We need the sheet for a twelve-coil stator core inside a fourteen-pole rotor. 71 sheets make a core just under 25 mm high, and at 3,000 motors that is 213,000 sheets a year.

The core is bonded on a tube 18.92 mm across with a flat 9.02 mm from the axis. The rotor's inner skin runs at 42.1 mm diameter, and 0.35 mm must stay clear after the core gets 0.2 mm of coating and resin. Each tooth carries nine turns of wire, 1.07 mm thick, fed in from outside, over 0.1 mm of powder coat. A tooth takes about 0.14 mWb, and half of that returns through the iron behind it. The field alternates at up to about 880 Hz. The finished core is sealed in epoxy under water.

At 213,000 sheets a progressive die pays for itself, and a field near 880 Hz calls for thin silicon steel. M270-35A at 0.35 mm gives 71 sheets in 24.85 mm.

The outside diameter follows from the rotor: 42.1 less twice 0.35 and twice 0.2 is 41 mm. The bore is 19 mm with a flat at 9.1, which leaves a thin glue line and clocks every sheet alike.

Teeth are 3.6 mm wide: 0.14 mWb over 3.6 × 24.85 mm² is 1.56 T. The slot floor lies 11.5 mm from the axis, so the yoke is 2 mm and carries 1.4 T. Wider iron would take room from the copper. Shoes at the tips hold the turns in and leave mouths of 2 mm, or 1.8 mm once coated, through which the wire still passes. The slot's inside corners are rounded to 0.4 mm. The shoes' inner edges at the mouth are rounded to 0.2 mm, so that the powder coat doesn't thin out on them.

CAD program (CadQuery, mm):

```python
"""Stator lamination."""

import math
import cadquery as cq

CORE_BORE, CORE_FLAT = 19, 9.1  # the flat, measured from the axis, carries the torque
CORE_D = 41
SHEET = 0.35
TEETH, TOOTH_W = 12, 3.6
YOKE, SHOE = 11.5, 18.9  # from the axis to a slot's floor and to the underside of a tooth's shoe
SLOT_MOUTH, SLOT_CORNER, SHOE_CORNER = 2, 0.4, 0.2
TOOTH_PITCH = 360 / TEETH


def slot_corners():
    """One winding slot about +x as corners (x, y, radius); its mouth runs out past the core."""
    flank = math.radians(TOOTH_PITCH / 2)
    side, mouth = TOOTH_W / 2, SLOT_MOUTH / 2
    half = [(YOKE, YOKE * math.tan(flank) - side / math.cos(flank), SLOT_CORNER),
            (SHOE * math.cos(flank) + side * math.sin(flank),
             SHOE * math.sin(flank) - side * math.cos(flank), SLOT_CORNER),
            (SHOE / math.cos(flank) - mouth * math.tan(flank), mouth, SHOE_CORNER),
            (CORE_D / 2 + SLOT_MOUTH / 2, mouth, SLOT_CORNER)]
    return [(x, -y, radius) for x, y, radius in half] + half[::-1]


def winding_slot():
    corners = slot_corners()
    slot = cq.Workplane("XY").polyline([(x, y) for x, y, _ in corners]).close().extrude(SHEET)
    for x, y, radius in corners:
        slot = slot.edges(cq.selectors.NearestToPointSelector((x, y, SHEET / 2))).fillet(radius)
    return slot


def shaft_bore(d, flat):
    half_flat = math.sqrt((d / 2) ** 2 - flat ** 2)
    return (
        cq.Workplane("XY")
        .moveTo(flat, -half_flat)
        .lineTo(flat, half_flat)
        .threePointArc((-d / 2, 0), (flat, -half_flat))
        .close()
        .extrude(SHEET)
    )


slot, bore = winding_slot(), shaft_bore(CORE_BORE, CORE_FLAT)
lamination = cq.Workplane("XY").circle(CORE_D / 2).extrude(SHEET).cut(bore)
for i in range(TEETH):
    lamination = lamination.cut(slot.rotate((0, 0, 0), (0, 0, 1), i * TOOTH_PITCH))

result = lamination
```
